This part is the hub that joins a lifting link, or a cylinder's clevis, to its pivot pin.

- A hardened 25 mm pin passes through it, held in two cheeks 146 mm apart.
- It runs on two sealed drawn-cup needle bearings, 25 × 32 × 30 mm, one near each end.
- A 3 mm bronze thrust washer, 42 mm in diameter, lies between each end and its cheek. Total side play must be 0.5 to 1 mm.
- It is carried crosswise in steel tube or plate, to which it must be joined permanently. The carriers are a round tube 82.5 mm in diameter, a rectangular tube with side walls 63.5 mm high, and a pair of plates 50 mm apart.
- Load: 25 kN across the pin, rocking through 64°.
- The two bearings must be in line.
- Dusty hall; 750 a year.

At 750 a year the stock should do most of the work. Tube of 44.45 mm with a 7.9 mm wall already has a 28.6 mm bore, which clears the pin, so only the ends need boring. S355 welds well to the links.

The length is 139.2 mm: 146 less two washers and 0.8 mm of play. Each end has a seat of 31.98 mm, a press fit for the 32 mm cup, and 30.5 mm deep so that the bearing sits 0.5 mm inside the face. The original bore leaves a 1.7 mm shoulder behind it. Spacing the bearings as far apart as the length allows keeps the pin's bending low.

Over the seats 6.2 mm of wall remains. Welding distorts it, so both seats are bored in line afterwards.

The seats are bored to 32 N7, which is 31.967 to 31.992 mm. This is the usual fit in steel, and squeezes the thin cup by 0.033 mm at most. A seat of 31.94 mm would squeeze it by 0.06 mm, and take up much of the needles' play on the pin.

CAD program (CadQuery, mm):

```python
"""Link boss."""

import cadquery as cq

NEEDLE_L = 30
NEEDLE_SEAT = 31.98  # middle of 32 N7, 31.967 to 31.992
NEEDLE_IN = 0.5
INNER = 73  # half the room between the cheeks
WASHER_T = 3
BOSS_D = 44.45
BOSS_BORE = 28.575
BOSS_L = 2 * (INNER - WASHER_T) - 0.8

boss = (
    cq.Workplane("XY")
    .circle(BOSS_D / 2)
    .extrude(BOSS_L / 2, both=True)
    .faces("<Z or >Z")
    .edges()
    .chamfer(0.5)
    .faces(">Z")
    .workplane()
    .hole(BOSS_BORE)
    .faces(">Z")
    .workplane()
    .hole(NEEDLE_SEAT, NEEDLE_IN + NEEDLE_L)
    .faces("<Z")
    .workplane()
    .hole(NEEDLE_SEAT, NEEDLE_IN + NEEDLE_L)
    .faces("<Z or >Z")
    .edges(cq.selectors.RadiusNthSelector(0))
    .chamfer(0.8)
)

result = boss
```
